- Rear half of the skin round a robot's thigh, fitted last, over a lead that is already plugged.
- Datum: hip centre; depths are behind the thigh's axis, heights below the hip.
- Front half: meets it at depth 0; 70 mm wide, top at 43 below.
- Frame: two M3 threads, 9 deep, at x ±10, 107.5 below, in a face at depth 18.
- Plug hood: x ±17.2, out to depth 31.5, from 81 to 96 below. One 4.5 mm lead crosses the skin about 60 below, 9 off centre toward the other leg; a second runs down inside to the knee, its plug about 137 below.
- A boss 33 mm across turns in the top.
- Knee axis: 145 below. The shank folds back by 130°. Its sides, from x 18 to 31 either way, have calf edges up to 16.5 mm behind its centre line; between them it is hollow and open to the rear.
- White, indoors, light knocks only.
- 200 a year, fitting both legs.

The folding knee shapes the lower edge. At 130° the shank's side plates rise to about 48 mm above the knee at the skin's depth. The rear wall therefore stops 50 mm above the knee outside x ±16.5. Between those lines a tongue runs down to 30 mm above it; it enters the hollow shank and hides the upper half of the lead to the knee; the rest shows. The side walls go on down and end in round lobes of 18 mm radius.

The lead is plugged first, so a notch 24 mm wide runs from the top edge to 66 mm below the hip, open to the front seam. The cover slides on from behind without unplugging anything.

The plug hood needs more depth than the 2 mm skin leaves. A panel over it stands about 2 mm proud, with 0.4 mm of air.

Two bosses reach the frame, with 3 mm under sunken M3 heads. The top hole is 36 mm, 1.5 mm clear of the boss. Sintered PA12, painted.

The model, in build123d:

```python
"""Thigh rear cover."""

import math
from dataclasses import dataclass
from functools import cache
from build123d import *

def across(half):
    return -half, half


@dataclass(frozen=True)
class Module:
    """A joint module. Its output face is z = 0, its body lies below, its bus sockets look along +x; lengths are depths under that face."""
    name: str
    side: float          # square housing
    length: float
    bolts: float         # square of the four housing screws
    screw: float
    plate: float         # thickness of the brackets that it takes
    spigot: float        # housing pilot
    pilot: float         # output pilot
    circle: float        # output bolt circle
    count: int
    out_screw: float
    pin: float           # two drive pins on the bolt circle
    rated: float         # N m
    peak: float
    speed: float         # degrees a second
    ratio: float
    race_bore: float = 0
    race_d: float = 0
    gears: float = 0     # length of the reducer
    ring_pitch: float = 0
    stator_d: float = 0
    tie: float = 0       # length of the four screws that close it
    wire: float = 0      # a phase wire, over its insulation
    pin_reach: float = 2  # how far the drive pins stand in the link

    corner = property(lambda m: (m.side - m.bolts) / 2)
    seat = property(lambda m: m.plate + GAP)
    hub = property(lambda m: m.circle / 2 + 1.5 + m.out_screw)
    pin_angle = property(lambda m: 180 / m.count)
    pin_hole = property(lambda m: m.pin + PIN_ROOM)
    ring_d = property(lambda m: m.race_d + 1)
    ring_end = property(lambda m: RACE_END + m.gears)
    stage = property(lambda m: RACE_END + round(m.gears * 2 / 3))
    split = property(lambda m: m.ring_end + 1)
    floor = property(lambda m: m.ring_end + 2.5)
    room = property(lambda m: m.side - 3)
    rotor_d = property(lambda m: m.side - 4)
    back = property(lambda m: m.length - COVER_DEPTH)
    web = property(lambda m: m.back - 4.5)
    target = property(lambda m: m.web + 1.5)
    pocket = property(lambda m: max(m.room - 3, DRIVER_D + 0.6))
    register = property(lambda m: max(m.room, m.pocket + 1.8))
    lead_x = property(lambda m: max(m.side / 2 + 2, MOTOR_PLUG_END + BEND * m.wire))   # the motor's wires run down the outside of the -x wall
    lead_room = property(lambda m: m.lead_x + m.wire / 2 + 0.15)                       # to the inside of the lead cover
    lead_screws = property(lambda m: [(y, -(m.floor + m.back) / 2 - 1) for y in across(KEEPER_Y)])
    kin = property(lambda m: LEG if m.side == LEG.side else m)      # whose cover, flange and output bearing it takes


LEG = Module("Leg", side=50, length=50, bolts=42, screw=3, plate=4, spigot=44, pilot=12, circle=24, count=6, out_screw=3, pin=3,
             rated=5, peak=18, speed=345, ratio=36, race_bore=30, race_d=41, gears=15, ring_pitch=30, stator_d=40, tie=30, wire=1.3)
ARM = Module("Arm", side=44, length=44, bolts=37, screw=2.5, plate=3, spigot=39, pilot=10, circle=19, count=6, out_screw=3, pin=2,
             rated=2.5, peak=8, speed=460, ratio=30, race_bore=25, race_d=36, gears=11.5, ring_pitch=27, stator_d=34, tie=25, wire=1)
GAP = 1                                   # between a bracket and the link that turns over it
RACE_END = 7.5
COVER_DEPTH = 9
DRIVER_D = 40
PLUG_END = 30
KEEPER_WALL = 1.5
KEEPER_EAR = 6.4
KEEPER_Y = 14
HOOD_X, HOOD_Y = PLUG_END + KEEPER_WALL, KEEPER_Y + KEEPER_EAR / 2
MOTOR_PLUG_END = 21.5
BEND = 3
PIN_ROOM = 0.03
CLEAR = {2: 2.4, 2.5: 2.9, 3: 3.4, 4: 4.5}
WALL, SEAM = 2, 0.4                       # printed covers
THIGH = 145
THIGH_YAW_Z = -46
THIGH_WEB = 18
SHELF_Z = -107.5
THIGH_SCREWS = [(10, SHELF_Z), (-10, SHELF_Z)]
THIGH_ROWS = ((-166, 35, 30.5, 5.5), (-145, 35, 32, 5.5), (-120, 35, 32, 5), (-90, 35, 32, 4.6), (-65, 35, 32, 4.4), (-52, 34.5, 31.5, 4.4),
              (-47, 34, 31, 4.4), (-43, 30, 27, 4))
CUT, KEEP = Mode.SUBTRACT, Mode.INTERSECT


def at_x(x):
    return Plane.YZ.offset(x)


def at_y(y):
    """Sketch axes x, z; it extrudes forward, toward -y."""
    return Plane.XZ.offset(-y)


def at_z(z):
    return Plane.XY.offset(z)


def block(x, y, z, mode=Mode.ADD):
    """A box between two values on each axis."""
    with Locations(tuple(sum(span) / 2 for span in (x, y, z))):
        Box(*(abs(b - a) for a, b in (x, y, z)), mode=mode)


def rounds(d, axis, span, points=((0, 0),), mode=Mode.ADD):
    """Bosses or holes along an axis; points are (y, z), (x, z) or (x, y)."""
    plane = {"x": at_x(min(span)), "y": at_y(max(span)), "z": at_z(min(span))}[axis]
    with BuildSketch(plane) as circles:
        with Locations(*points):
            Circle(d / 2)
    extrude(circles.sketch, amount=max(span) - min(span), dir=plane.z_dir, mode=mode)


def strip(u, v, radius=0, mode=Mode.ADD):
    """Sketch: a rectangle between two values on each axis."""
    with Locations((sum(u) / 2, sum(v) / 2)):
        if radius:
            RectangleRounded(abs(u[1] - u[0]), abs(v[1] - v[0]), radius, mode=mode)
        else:
            Rectangle(abs(u[1] - u[0]), abs(v[1] - v[0]), mode=mode)


def oval(a, b, n):
    """A section between ellipse and rectangle."""
    ways = [(math.cos(t), math.sin(t)) for t in (math.radians(50 + 10 * k) for k in range(36))]
    with BuildSketch() as section:
        with BuildLine():
            reach = [(abs(c) ** n + abs(s) ** n) ** (-1 / n) for c, s in ways]
            add(Edge.make_spline([Vector(a * r * c, b * r * s) for r, (c, s) in zip(reach, ways)], periodic=True, parameters=list(range(37))))
        make_face()
    return section.sketch.face()


def even(rows, count=22):
    """Rows at even steps, on curves through the given ones that never overshoot them."""
    steps = [math.hypot(b[0] - a[0], max(abs(b[1] - a[1]), abs(b[2] - a[2]))) for a, b in zip(rows, rows[1:])]
    rates = [[(v - u) / h for u, v in zip(a, b)] for a, b, h in zip(rows, rows[1:], steps)]
    slopes = [rates[0], *([2 * p * q / (p + q) if p * q > 0 else 0 for p, q in zip(a, b)] for a, b in zip(rates, rates[1:])), rates[-1]]
    out = []
    for i in range(count):
        s, k = i * sum(steps) / (count - 1), 0
        while k < len(steps) - 1 and s > steps[k]:
            s, k = s - steps[k], k + 1
        t, h = s / steps[k], steps[k]
        out.append([(1 + 2 * t) * (1 - t) ** 2 * a + t * (1 - t) ** 2 * h * p + t * t * (3 - 2 * t) * b + t * t * (t - 1) * h * q
                    for a, b, p, q in zip(rows[k], rows[k + 1], slopes[k], slopes[k + 1])])
    return out


@cache
def skin(rows, wall=0, axis="z"):
    """A smooth body through the rows; with a wall, the room inside it, which runs out past both ends."""
    rows, sections = even(rows), []
    for k, (h, a, b, n) in enumerate(rows):
        before, after = rows[max(k - 1, 0)], rows[min(k + 1, len(rows) - 1)]
        a, b = (half - min(wall * math.hypot(1, (after[i] - before[i]) / (after[0] - before[0])), 0.7 * half) for i, half in ((1, a), (2, b)))
        h += 0.02 * wall * ((k == len(rows) - 1) - (k == 0))
        sections.append({"x": at_x(h), "y": at_y(-h), "z": at_z(h)}[axis] * oval(a, b, n))
    with BuildPart() as body:
        loft(sections)
    return body.part


ALL = (-300, 300)


def slab(body, x=ALL, y=ALL, z=ALL):
    """What lies of a body between those values."""
    with BuildPart() as piece:
        add(body)
        block(x, y, z, KEEP)
    return piece.part


def clip(features, rows, axis="z"):
    """Adds bosses and ribs as far as the middle of a shell's wall."""
    add(features.part & skin(rows, WALL / 2, axis))


X = Vector(1, 0, 0)


@cache
def thigh_shell():
    with BuildPart() as bosses:
        for side in (1, -1):
            rounds(9.6, "y", (side * THIGH_WEB, side * 50), THIGH_SCREWS)
    with BuildPart() as shell:
        add(skin(THIGH_ROWS))
        add(slab(skin(THIGH_ROWS, WALL), z=(-200, THIGH_ROWS[-1][0] - WALL)), mode=CUT)
        clip(bosses, THIGH_ROWS)
        rounds(2 * LEG.hub + 3, "z", (-60, 0), mode=CUT)
        rounds(CLEAR[3], "y", ALL, THIGH_SCREWS, CUT)
        for side in (1, -1):
            rounds(6.6, "y", (side * (THIGH_WEB + 3), side * 50), THIGH_SCREWS, CUT)
    return shell.part


def knee_notch(x, high):
    """Takes the cover away round the knee's side lobes, up to that height over the knee."""
    with BuildSketch(at_x(x[0])) as notch:
        strip(across(50), (-THIGH - 40, -THIGH))
        for side in (1, -1):
            strip((side * 18, side * 50), (-THIGH - 20, high - THIGH), 5)
        with Locations((0, -THIGH)):
            Circle(18, mode=CUT)
    extrude(notch.sketch, amount=x[1] - x[0], dir=X, mode=CUT)


def blister(rows, x, z):
    """A raised panel on the back of a limb's cover, with that room under it for the plug keepers."""
    with BuildPart() as panel:
        with BuildSketch(at_y(HOOD_X + 0.4 + WALL)):
            strip(*((low - WALL, high + WALL) for low, high in (x, z)), 2.5)
        extrude(amount=12)
        fillet(panel.edges().group_by(Axis.Y)[-1], WALL)
        add(skin(rows, WALL / 2), mode=CUT)
    add(panel.part)
    block(x, (ARM.side / 2 - 0.5, HOOD_X + 0.4), z, CUT)


end, notch = THIGH_YAW_Z - LEG.length, -66
with BuildPart() as cover:
    add(slab(thigh_shell(), y=(SEAM / 2, 100)))
    blister(THIGH_ROWS, across(HOOD_Y + 0.4), (end - 0.4, notch + 4))
    knee_notch((-50, 50), 30)
    knee_notch((16.5, 50), 50)
    knee_notch((-50, -16.5), 50)
    with BuildSketch(at_y(50)):                                  # a notch, open to the seam, that takes the plugged lead
        strip(across(12), (notch, 0), 4)
    extrude(amount=50, mode=CUT)

result = cover.part
```
